The lower run of a moving cable chain needs something to lie on, up to about 340 from the screw line of its fixed foot. The chain's links are 50 mm wide and 28 high and run 3 above the top of the steel plate that holds the foot; from the screw line the foot extends 7 along the run, and the plate 60. The foot itself is 74 wide. Chain and cables weigh about 2 kg/m, somebody may lean on the free end with 100 N, and 25 are needed a year for indoor use.

This is a gutter carried at one end only, so its stiffness must come from its edges. I fold it from 1.5 mm DC01 sheet: 60 wide outside, with both sides turned up 20. Inside it is 57 wide, which leaves the links 3.5 on each side. Its floor comes 1.5 below them.

It is 345 long. It starts 12 from the screw line, clear of the wide foot, laps 48 onto the plate, where it is welded, and ends at 357, just past the chain's flat run. The other 297 hang free. There 100 N at the tip makes 29.7 N m, and with a section modulus of about 326 mm³ that is 91 N/mm². A flat strip would bend under the same hand.

Two bends and no holes keep it cheap. It is painted black.

The part in CadQuery (millimetres):

```python
"""X tray. The screw line of the chain's foot is at x = -523, and the run goes from it toward -x; y = 0 is the chain's middle, z = 0 the top of the plate."""

import cadquery as cq

COVER_T = 1.5
GUTTER_HALF = 30
GUTTER_H = 20
X_TRAY_X = (-880, -535)

low, high = X_TRAY_X

# The inside radius is one thickness.
inside = COVER_T

channel = (
    cq.Workplane("XY", origin=(low, 0, COVER_T))
    .box(high - low, 2 * (GUTTER_HALF - COVER_T), GUTTER_H - COVER_T, centered=(False, True, False))
    .edges("|X and <Z")
    .fillet(inside)
)

tray = (
    cq.Workplane("XY", origin=(low, 0, 0))
    .box(high - low, 2 * GUTTER_HALF, GUTTER_H, centered=(False, True, False))
    .edges("|X and <Z")
    .fillet(inside + COVER_T)
    .cut(channel)
)

result = tray
```
